An encoder rides on the end of a motor's shaft, and its housing must be kept from turning while it follows about 0.1 mm of axial growth and run-out; 30,000 a year. With the shaft axis as origin, the motor offers two M3 threads at (22, 23.5) and (-22, -23.5) mm, and the housing two M2.5 threads on 6 mm feet at (23.5, -18) and (-23.5, 18), with all four seats facing one common plane. The bearings drag with up to 10 N mm, which may turn the housing by no more than one arc second. The housing's hub, 22 mm across, passes through the middle, and there is room for a 73 mm circle, with 2 mm free on either side of the plane inside radius 34.

It must be soft along the shaft and stiff in rotation, with no play. A flat leaf does both, with nothing that slides. I stamp it from hard 301 strip, 0.3 thick, with holes and outline in one stroke.

A ring, 41 outside and 25 inside, clears the hub. Two arms reach from it to the motor's screws and two, at right angles, to the housing's. Each is 1.5 wide and runs square to the radius at its root, so torque only pulls or pushes along its length. For 10 N mm the arms give about 0.7 arc second.

Along the shaft they bend. With 19 and 15 mm of free length, the two pairs in series give about 1.5 N/mm, so 0.1 mm of growth loads the encoder's bearings with only 0.15 N. The outline's corners, the arms' roots among them, are rounded to 0.8, since an arm that flexes would crack from a sharp root.

The model, in CadQuery:

```python
"""Coupling. A leaf that keeps the encoder from turning. Two arms along x hang it on the bracket and two along y hold the housing:
they bend as the shaft runs out or grows, and take the torque along their length."""

import math

import cadquery as cq

CLEAR = {2: 2.2, 2.5: 2.7, 3: 3.4, 4: 4.5, 6: 6.6}
LEG_D = 6
COUPLING_T, COUPLING_R, COUPLING_IN_R, ARM_Y, ARM_W, ARM_ROOT = 0.3, 20.5, 12.5, 23.5, 1.5, 8
BRACKET_ARM, HOUSING_ARM = 22, 18  # from an arm's root to its eye

eye_dx = math.sqrt((LEG_D / 2) ** 2 - (ARM_W / 2) ** 2)  # from an eye's centre back to where the arm meets its rim

leaf = cq.Workplane("XY").circle(COUPLING_R).extrude(COUPLING_T)
for first, length in ((0, BRACKET_ARM), (-90, HOUSING_ARM)):
    arm = (
        cq.Workplane("XY")
        .moveTo(-ARM_ROOT, 0)
        .lineTo(-ARM_ROOT, ARM_Y + ARM_W / 2)
        .lineTo(length - eye_dx, ARM_Y + ARM_W / 2)
        .threePointArc((length + LEG_D / 2, ARM_Y), (length - eye_dx, ARM_Y - ARM_W / 2))
        .lineTo(0, ARM_Y - ARM_W / 2)
        .lineTo(0, 0)
        .close()
        .extrude(COUPLING_T)
    )
    for angle in (first, first + 180):
        leaf = leaf.union(arm.rotate((0, 0, 0), (0, 0, 1), angle))

result = (
    leaf.edges("|Z")
    .fillet(0.8)
    .cut(cq.Workplane("XY").circle(COUPLING_IN_R).extrude(COUPLING_T))
    .cut(
        cq.Workplane("XY")
        .pushPoints([(BRACKET_ARM, ARM_Y), (-BRACKET_ARM, -ARM_Y)])
        .circle(CLEAR[3] / 2)
        .extrude(COUPLING_T)
    )
    .cut(
        cq.Workplane("XY")
        .pushPoints([(ARM_Y, -HOUSING_ARM), (-ARM_Y, HOUSING_ARM)])
        .circle(CLEAR[2.5] / 2)
        .extrude(COUPLING_T)
    )
)
```
